A 15 kg starter battery, 242 mm long, stands on a 4 mm steel tray in a field machine. A strap over its top is drawn down by an M8 bolt at each end. We need a piece on the tray that holds the bolt's thread and stops the battery from sliding lengthwise.

- The bolts stand 131 mm from the battery's middle and pass 9 mm holes in the tray.
- They end 6 mm below the tray's upper face.
- At one end the tray stops 147 mm from the battery's middle. A notch for a socket wrench starts there at 126 mm and runs out to the tray's end; its near edge is 12.9 mm to one side of the bolt's axis.
- Bumps push the battery endways with 440 N.
- The battery must lift out without moving this piece.
- Wet, with some acid. One piece at each end, 400 a year.

The tray is too thin for the thread: 4 mm holds only about three turns of M8. A block of 12 mm plate in S235 gives one and a half bolt diameters, and the bolt passes right through it.

The same block can stop the battery. The battery's end is 121 mm from its middle and the bolt is at 131 mm, so a block 19.6 mm long, centred on the bolt, leaves 0.2 mm. The battery drops in freely and can't build up speed before it meets the block. A bolt in the tray's 9 mm hole can place a block 0.5 mm off, which is more than this gap, so both blocks are held against a 242.4 mm gauge bar while they are welded.

The block is 24 mm wide with 2 mm corners. It is laser-cut, then drilled and tapped in the middle, and welded to the tray over its hole. At the short end of the tray about 6 mm remain outside the block for the weld, but only 0.9 mm beside it at the notch. There a 4 mm fillet runs along the outer end and round the corner along the side away from the notch. At both ends of the tray the face toward the battery stays free of weld. It is symmetrical, so it can't be fitted the wrong way round. Against water and acid it is painted together with the tray, with the thread plugged, and the bolts go in greased.

CAD program (build123d, mm):

```python
"""Battery block. The origin is on the bolt's axis at the tray's upper face, 131 mm from the battery's middle; x runs along the battery, z up."""

import math
from functools import cache
from build123d import *

BATTERY_BLOCK = (19.6, 24, 12)
CUT = Mode.SUBTRACT


def outline(*corners):
    """A polygon through (x, y) or (x, y, corner radius)."""
    ends = []
    for k, corner in enumerate(corners):
        here, before, after = (Vector(*c[:2]) for c in (corner, corners[k - 1], corners[(k + 1) % len(corners)]))
        if len(corner) < 3 or not corner[2]:
            ends.append([here])
            continue
        a, b = (before - here).normalized(), (after - here).normalized()
        half = math.radians(a.get_angle(b)) / 2
        leg = corner[2] / math.tan(half)
        ends.append([here + a * leg, here + (a + b).normalized() * (corner[2] / math.sin(half) - corner[2]), here + b * leg])
    return joined(ends)


def joined(ends):
    """The face inside a run of points and three-point arcs, joined by straight lines."""
    edges = []
    for k, end in enumerate(ends):
        if len(end) == 3:
            edges.append(Edge.make_three_point_arc(*end))
        if (end[-1] - ends[(k + 1) % len(ends)][0]).length > 1e-6:
            edges.append(Edge.make_line(end[-1], ends[(k + 1) % len(ends)][0]))
    return face_up(Wire(edges))


def face_up(wire):
    face = Face(wire)
    return face if face.normal_at().Z > 0 else -face


def rectangle(x0, x1, y0, y1, radius=0):
    return outline((x0, y0, radius), (x1, y0, radius), (x1, y1, radius), (x0, y1, radius))


def holes(diameter, points, way=(0, 0, -1), depth=None):
    """Holes from each point along way; without a depth they go through a wall that the point lies on or in."""
    way = Vector(*way)
    back, on = (0, depth) if depth else (20, 20)
    add([Solid.make_cylinder(diameter / 2, back + on, Plane(Vector(*p) - way * back, z_dir=way)) for p in points], mode=CUT)


@cache
def make_battery_block():
    long, wide, high = BATTERY_BLOCK
    with BuildPart() as stop:
        extrude(rectangle(-long / 2, long / 2, -wide / 2, wide / 2, 2), high)
        holes(8, [(0, 0, 0)])
    return stop.part


result = make_battery_block()
```
